- Closes the rear end of a two-part cast housing round a robot's counterbalance.
- Datum: centre of the housing's flat rear face, which is about 260 wide. The corners lie near (±130, ±90) and (±54, ±164), rounded by 13 and 75; between the latter, the top and bottom edges rise to (0, ±167), which makes the face 334 high.
- The housing splits along the vertical centre line. Its rear wall is 5 mm of aluminium and can be threaded.
- A 90 mm round hatch in the middle leads to a breather, which is serviced from here and must still get air. The housing's front has open holes, among them one of 76 mm round the rod's 70 mm bellows.
- Knocks and coolant spray; no other load.
- 300 a year.

A lid the size of the hatch would do for access, but it would leave the split between the two housing halves open at the rear. I cover the face instead, 260 × 328 mm, so one plate hides the joint, all but the last 3 mm at top and bottom, and ties the halves together. Those 3 mm lie outside the housing's hollow, so nothing opens inward there.

Eight M5 screws hold it, four in each half, at (±108, ±70) and (±36, ±140). They follow the rim, where the plate would otherwise lift, and all lie well outside the hatch. The threads have only 5 mm of wall, enough for a cover without load.

No gasket goes under it, since the housing is not sealed: the breather gets its air through the openings at the front. The plate is screwed flat to the casting, which leaves no gap to count on for air, but turns away spray from behind.

The sheet is 3.04 mm 5052 aluminium, flat, laser-cut and painted. Its outline repeats the housing's rim with the same large corner radii, but runs straight across at top and bottom, and the edges are broken by 0.3 mm.

CAD program (FreeCAD, mm):

```python
"""Shell cover. z = 0 is its outer face, and +Z points away from the housing, whose rear face lies at z = -3.04."""

import math

import FreeCAD as App
import Part
from FreeCAD import Vector

CLEAR = {3: 3.4, 4: 4.5, 5: 5.5, 6: 6.6, 8: 9, 10: 11, 12: 13.5, 16: 17.5, 20: 22, 24: 25}
EDGE_BREAK = 0.3  # on the cut edges of plates too large to tumble


def corners(x, y):
    return [(x, y), (-x, y), (-x, -y), (x, -y)]


LID_T = 3.04
SHELL_SIDE = 125
SHELL_FLAT = 88
SHELL_TOP = 162
SHELL_COVER_SPOTS = corners(108, 70) + corners(36, 140)
SHELL_BAND_H = 5


def outline(points):
    """A closed face through points; the third number rounds that corner."""
    arcs = []
    for i, (x, y, r) in enumerate(points):
        before, after = points[i - 1], points[(i + 1) % len(points)]
        p = Vector(x, y, 0)
        u = (Vector(before[0], before[1], 0) - p).normalize()
        v = (Vector(after[0], after[1], 0) - p).normalize()
        half_angle = u.getAngle(v) / 2
        t = r / math.tan(half_angle)
        middle = p + (u + v).normalize() * (r / math.sin(half_angle) - r)
        arcs.append((p + u * t, middle, p + v * t))
    edges = []
    for i, (start, middle, end) in enumerate(arcs):
        edges.append(Part.Arc(start, middle, end).toShape())
        edges.append(Part.LineSegment(end, arcs[(i + 1) % len(arcs)][0]).toShape())
    return Part.Face(Part.Wire(edges))


def drill(part, spots, d, depth):
    tools = [Part.makeCylinder(d / 2, depth + 2, Vector(x, y, -depth - 1)) for x, y in spots]
    return part.cut(tools)


def shell_corners(inset):
    return [(inset - SHELL_SIDE, SHELL_FLAT - 0.45 * inset, 8 - inset), (-52 + 0.3 * inset, SHELL_TOP - inset - 3, 70 - inset)]


def break_edges(part):
    """Deburrs the cut edges of both end faces."""
    edges = [e for e in part.Edges if abs(e.CenterOfMass.z + LID_T / 2) > LID_T / 4]
    return part.makeChamfer(EDGE_BREAK, edges)


quarter = shell_corners(-SHELL_BAND_H)
half = quarter + [(-y, z, r) for y, z, r in quarter[::-1]]
# a plate lies under its upper face
part = outline(half + [(y, -z, r) for y, z, r in half[::-1]]).extrude(Vector(0, 0, -LID_T))
part = break_edges(part)
part = drill(part, SHELL_COVER_SPOTS, CLEAR[5], LID_T)

result = part
Part.show(result)
```
